A hollow robot arm has a round opening at its elbow end, through which the fitter tightens the joint's screws. Afterwards it needs a lid that keeps out paint mist. There is no pressure behind it and no load beyond a knock.

Measured from the opening's axis and its seat:
- Opening: 88 mm bore with a machined edge.
- Seat: flat, at the floor of a 111 mm recess. The arm's painted outside lies about 4 mm above it at the sides and toward the elbow end, and rises to about 14 mm above it at the recess's edge toward the shoulder.
- Threads: four M4, 10 deep, on a 99 mm circle, at 45° to the arm's length.
- Behind the seat there is 29 mm of free depth.

Operators wipe the arm down, so avoid ledges. The lid is painted like the arm. We make 300 arms a year.

I turn the cap from 6061 bar as one disc with a shallow spigot. At 300 a year a lathe part costs less than a casting that would need facing anyway.

The flange is 110 mm across, half a millimetre clear of the recess all round, and 4 mm thick, so it finishes about level with the arm at the sides and toward the elbow end. A 1 mm chamfer breaks its outer edge. Toward the shoulder the recess's wall stands up to 10 mm above the cap. There the wish for no ledges is missed: a flat cap can't cure it, as a thicker one would stand proud at the elbow end. The flange must be turned 14 mm thick and its top milled to follow the arm: sloping from 14 mm at the shoulder's rim to 4 mm at the middle, and flat at 4 mm from there on. The two screws in the slope then need 8 mm counterbores that leave 4 mm under their heads. Until that is done, operators must wipe out that corner.

The spigot is 87.9 mm across and 3 mm deep. With 0.1 mm of play it centres the cap in the bore, keeps the rim's gap even, and makes a second barrier to mist. No gasket is needed without pressure.

Four drilled 4.5 mm holes take M4 screws, midway across the seat, with a little over 3 mm of metal on each side. The heads stay on top: counterbores would leave too little of a 4 mm flange.

The part in build123d (millimetres):

```python
"""Elbow cap. Z points out of the arm; z = 0 is the spigot's inner end, and the arm's seat is at z = 3."""

import math
from typing import NamedTuple
from build123d import *

LEAD = 0.5
PITCH = {3: 0.5, 4: 0.7, 5: 0.8, 6: 1, 8: 1.25, 10: 1.5, 12: 1.75, 16: 2}
CLEAR = {3: 3.4, 4: 4.5, 5: 5.5, 6: 6.6, 8: 9, 10: 11, 12: 13.5, 16: 18.5}  # clearance holes
SINK = {3: 6, 4: 8, 5: 10, 6: 12, 8: 15, 10: 18, 12: 20, 16: 30}  # counterbores and spot faces
RAMP_ANGLE = 30
ARM_CAPS = ((112, 136, 186), (88, 110, 170))  # opening, cap, seat
CAP_T, CAP_SPIGOT = 4, 3
WAYS = {"+X": (1, 0, 0), "-X": (-1, 0, 0), "+Y": (0, 1, 0), "-Y": (0, -1, 0), "+Z": (0, 0, 1), "-Z": (0, 0, -1)}


def face(way, x=0, y=0, z=0, along=None):
    """The plane through a point that looks along an axis."""
    return Plane((x, y, z), x_dir=WAYS[along or ("+Y" if way[1] == "X" else "+X")], z_dir=WAYS[way])


def polar(r, angle, about=(0, 0)):
    return about[0] + r * math.cos(math.radians(angle)), about[1] + r * math.sin(math.radians(angle))


def ring(pcd, n, start=None):
    """A bolt circle; without a start it straddles the X axis."""
    return [polar(pcd / 2, (180 / n if start is None else start) + k * 360 / n) for k in range(n)]


class Cut(NamedTuple):
    """A machined feature. The plane looks out of the metal.
    face: all above the plane between two corners goes; seat: a bore that fits, with a lead-in; ramp: a longer lead-in for an O-ring; pocket: a round recess; spigot: one that leaves its core standing;
    back: a ring taken off behind a flange; drill, ream, tap: holes; point: a blind hole that ends in the drill's point; sink: a countersink of 90 degrees. cored: what is open before the cut, or for spigot and back the core that stays."""
    kind: str
    plane: Plane
    at: list
    d: float
    depth: float
    cored: float = 0
    pitch: float = 0


def tap_drill(cut):
    """Pitch, and diameter and depth of the drilled hole."""
    pitch = cut.pitch or PITCH[cut.d]
    return pitch, (round(cut.d - pitch + 0.01, 1) if cut.d < 14 else round(2 * (cut.d - pitch)) / 2), cut.depth + 2.5 * pitch


def bolt_holes(plane, at, m, depth, sink=0):
    """Clearance holes, with counterbores if they are sunk."""
    return [Cut("pocket", plane, at, SINK[m], sink)] * bool(sink) + [Cut("drill", plane.offset(-sink), at, CLEAR[m], depth - sink)]


def machine(cuts):
    """Takes the features off the part that is being built."""
    for cut in cuts:
        if cut.kind == "face":
            (x0, y0), (x1, y1) = cut.at
            with Locations(cut.plane.location * Pos(x0, y0)):
                Box(x1 - x0, y1 - y0, cut.depth, align=Align.MIN, mode=Mode.SUBTRACT)
            continue
        r = cut.d / 2
        if cut.kind == "tap":
            _, d, depth = tap_drill(cut)
            side = [(r, 0), (r, -cut.depth), (d / 2, -cut.depth), (d / 2, -depth), (0, -depth)]
        elif cut.kind == "seat":
            side = [(r + LEAD, 0), (r, -LEAD), (r, -cut.depth), (0, -cut.depth)]
        elif cut.kind == "ramp":
            side = [(r + cut.depth * math.tan(math.radians(RAMP_ANGLE)), 0), (r, -cut.depth), (0, -cut.depth)]
        elif cut.kind == "spigot":
            side = [(r, 0), (r, -cut.depth), (cut.cored / 2, -cut.depth), (cut.cored / 2, -LEAD), (cut.cored / 2 - LEAD, 0)]
        elif cut.kind == "back":
            side = [(r, 0), (r, -cut.depth), (cut.cored / 2, -cut.depth), (cut.cored / 2, 0)]
        elif cut.kind == "point":
            side = [(r, 0), (r, -cut.depth), (0, -cut.depth - r / math.tan(math.radians(59)))]
        elif cut.kind == "sink":
            side = [(r, 0), (0, -r)]
        else:
            side = [(r, 0), (r, -cut.depth), (0, -cut.depth)]
        with Locations(*[cut.plane.location * Pos(*p) for p in cut.at]):
            add(spun(side if cut.kind in ("spigot", "back") else [(0, 0), *side]), mode=Mode.SUBTRACT)


def spun(points):
    """The solid of revolution about Z of an outline (r, z)."""
    with BuildPart() as part:
        with BuildSketch(Plane.XZ):
            with BuildLine():
                Polyline(*points, close=True)
            make_face()
        revolve(axis=Axis.Z)
    return part.part


def stepped(steps, side):
    """The outline (r, z) of steps (diameter, up to z), from z = 0, with its outer corners chamfered; side is 1 outside and -1 in a bore."""
    points, z, far = [], 0, 0 if side > 0 else math.inf
    for k, (d, top, *own) in enumerate(steps):
        before, after = steps[k - 1][0] if k else far, steps[k + 1][0] if k + 1 < len(steps) else far
        r, c = d / 2, own[0] if own else LEAD
        points += [(r - side * LEAD, z), (r, z + LEAD)] if d and side * (d - before) > 0 else [(r, z)]
        points += [(r, top - c), (r - side * c, top)] if d and side * (d - after) > 0 else [(r, top)]
        z = top
    return points


def turned(outside, inside):
    return spun(stepped(outside, 1) + stepped(inside, -1)[::-1])


def cap_holes(cap):
    return ring((cap[0] + cap[1]) / 2, 4)


def cap_steps(cap):
    return [(cap[0] - 0.1, CAP_SPIGOT), (cap[1], CAP_SPIGOT + CAP_T, 1)], [(0, CAP_SPIGOT + CAP_T)]


def cap_cuts(cap):
    return bolt_holes(face("+Z", z=CAP_SPIGOT + CAP_T), cap_holes(cap), 4, CAP_T)


steps = cap_steps(ARM_CAPS[1])
cuts = cap_cuts(ARM_CAPS[1])

with BuildPart() as part:
    add(turned(*steps))
    machine(cuts)

result = part.part
```
